- Job: the upper surface of a drone's left outer wing, from the root rib to the winglet.
- Datum: root joint plane and spar line. Span runs outward, and the chord line is z = 0.
- Section inside the skin: chord 318 at the root, 152 at span 1,412, with 32% of the chord ahead of the spar. The crest is 11.3% of the chord high, at the spar. The last 38% runs straight to the tail at 12°.
- Root rib: its outside band covers the first 22 of span.
- Lower skin: bonded along the chord line at nose and tail.
- Spar: a flat carbon strip, 16 wide and 2 thick, bonded under this skin along the spar line; a plywood web joins it to its twin on the lower skin.
- Core: rigid foam, poured after closing while a mould of the section clamps the panel; it bonds to the inside on both sides of the spar.
- Aileron: 650 long from span 600, hinge 50 ahead of the trailing edge and swept 4.6°. It needs room to swing 20° each way.
- Air load at 3 g: about 0.9 kPa on average.
- Rain and sun, 0 to 40 °C; 60 a year.

Because foam and spar support the inside, the skin only has to hold its shape until the pour, and then carry surface load and, with the lower skin, the wing's twist, which the flat spar hardly resists. Even if the whole air load, 0.9 kPa × 0.33 m² = 300 N, acts 30 mm off the spar line, 9 N m ÷ (2 × 9,000 mm² × 0.6 mm) is only 0.8 MPa of shear at the root. I choose ASA sheet at 0.6 mm: 0.3 m² × 0.6 mm × 1.07 g/cm³ is about 190 g.

The curved nose needs forming, so the sheet is vacuum formed over a tool of the inside, then trimmed, routed and painted. Root and tip sections are joined by straight lines, which makes the tool simple to cut. The skin runs from span 22 to 1,412 and rounds over at the trailing edge, where it meets the lower skin.

The aileron's bay is one routed opening, 653 long, with 3.5 mm corners. It leaves 1.5 mm beyond each end of the surface, starts 9.5 mm ahead of the hinge and runs out through the trailing edge.

CAD program (CadQuery, mm):

```python
"""Left wing upper skin."""

import math
from itertools import accumulate
import cadquery as cq


def sin(degrees):
    return math.sin(math.radians(degrees))


def cos(degrees):
    return math.cos(math.radians(degrees))


def tan(degrees):
    return math.tan(math.radians(degrees))


def angle(rise, run):
    return math.degrees(math.atan2(rise, run))


SKIN = 0.6
RIM = 0.09  # half the glue line between two shells
ROUTED_R = 3.5  # inside corners of routed openings
INCIDENCE = 2
ROOT_CHORD, TIP_CHORD = 318, 152  # inside the skins
PANEL = 1412
ROOT_BAND = 22
SPAR_AT, WEDGE_AT, WEDGE = 0.32, 0.62, 14  # shares of the chord; angle at the trailing edge
FLAP_L = 650
FLAP_TAIL = 50
BAY_Y = 9.5
AILERON_AT = 600
TRAIL_Y = -(1 - SPAR_AT) * ROOT_CHORD
SWEEP = angle((1 - SPAR_AT) * (ROOT_CHORD - TIP_CHORD), PANEL)
CREST = tan(WEDGE - INCIDENCE) * (1 - WEDGE_AT + (WEDGE_AT - SPAR_AT) / 2)  # top of the section, as a share of the chord
AILERON = (
    cq.Location((AILERON_AT, TRAIL_Y + AILERON_AT * tan(SWEEP), 0))
    * cq.Location((0, 0, 0), (0, 0, 1), SWEEP)
    * cq.Location((0, 0, 0), (1, 0, 0), WEDGE / 2 - angle(tan(INCIDENCE), cos(SWEEP)))
    * cq.Location((0, FLAP_TAIL, 0))
)


def upper_height(x):
    if x <= SPAR_AT:
        return CREST * sin(90 * (x / SPAR_AT) ** 0.55)
    return CREST - tan(WEDGE - INCIDENCE) * (x - SPAR_AT) ** 2 / (2 * (WEDGE_AT - SPAR_AT)) if x < WEDGE_AT else (1 - x) * tan(WEDGE - INCIDENCE)


QUARTER = [1 - cos(10 * k) for k in range(10)]
UPPER = [SPAR_AT * q for q in QUARTER] + [SPAR_AT + (WEDGE_AT - SPAR_AT) * k / 5 for k in range(1, 6)]


def chord_at(span):
    return ROOT_CHORD + (TIP_CHORD - ROOT_CHORD) * span / PANEL


def curve(x, chord, grow=0.0):
    """The upper side of a section at x, from its nose aft: the inside of the skin, moved out by grow."""

    def point(share):
        out = cq.Vector(0, upper_height(share) - upper_height(share - 1e-6), 1e-6).normalized() if share else cq.Vector(0, 1, 0)
        return cq.Vector(x, chord * (SPAR_AT - share) + grow * out.y, chord * upper_height(share) + grow * out.z)

    steps = [math.dist((a, upper_height(a)), (b, upper_height(b))) for a, b in zip(UPPER, UPPER[1:])]
    edges = [
        cq.Edge.makeSpline([point(share) for share in UPPER], parameters=[0, *accumulate(steps)]),
        cq.Edge.makeLine(point(WEDGE_AT), point(1)),
    ]
    if grow > 0:
        tail = cq.Vector(x, chord * (SPAR_AT - 1), 0)
        edges.append(cq.Edge.makeThreePointArc(point(1), tail + cq.Vector(0, -cos(45), sin(45)) * grow, tail - cq.Vector(0, grow, 0)))
    return edges


def section(x, chord):
    """A formed skin closes round its trailing edge."""
    inner = curve(x, chord)
    outer = curve(x, chord, SKIN)
    return cq.Wire.assembleEdges([
        *outer,
        cq.Edge.makeLine(outer[-1].endPoint(), inner[-1].endPoint()),
        *inner,
        cq.Edge.makeLine(inner[0].startPoint(), outer[0].startPoint()),
    ])


def bay_cutter():
    """The aileron's bay, laid flat and cut along z."""
    x, y, _ = AILERON.toTuple()[0]
    rear, front = -FLAP_TAIL - 9, BAY_Y
    return (
        cq.Workplane(cq.Plane((x, y, 0), (cos(SWEEP), sin(SWEEP), 0), (0, 0, 1)))
        .center(FLAP_L / 2, (rear + front) / 2)
        .rect(FLAP_L + 3, front - rear)
        .extrude(400, both=True)
        .edges("|Z")
        .fillet(ROUTED_R)
    )


def make_right_upper_skin():
    sheet = cq.Solid.makeLoft([section(ROOT_BAND, chord_at(ROOT_BAND)), section(PANEL, TIP_CHORD)], True)
    below_rim = cq.Workplane("XY").workplane(offset=RIM).rect(3 * PANEL, 3 * ROOT_CHORD).extrude(-10)
    return cq.Workplane(obj=sheet).cut(below_rim).cut(bay_cutter())


result = make_right_upper_skin().mirror("YZ")
```
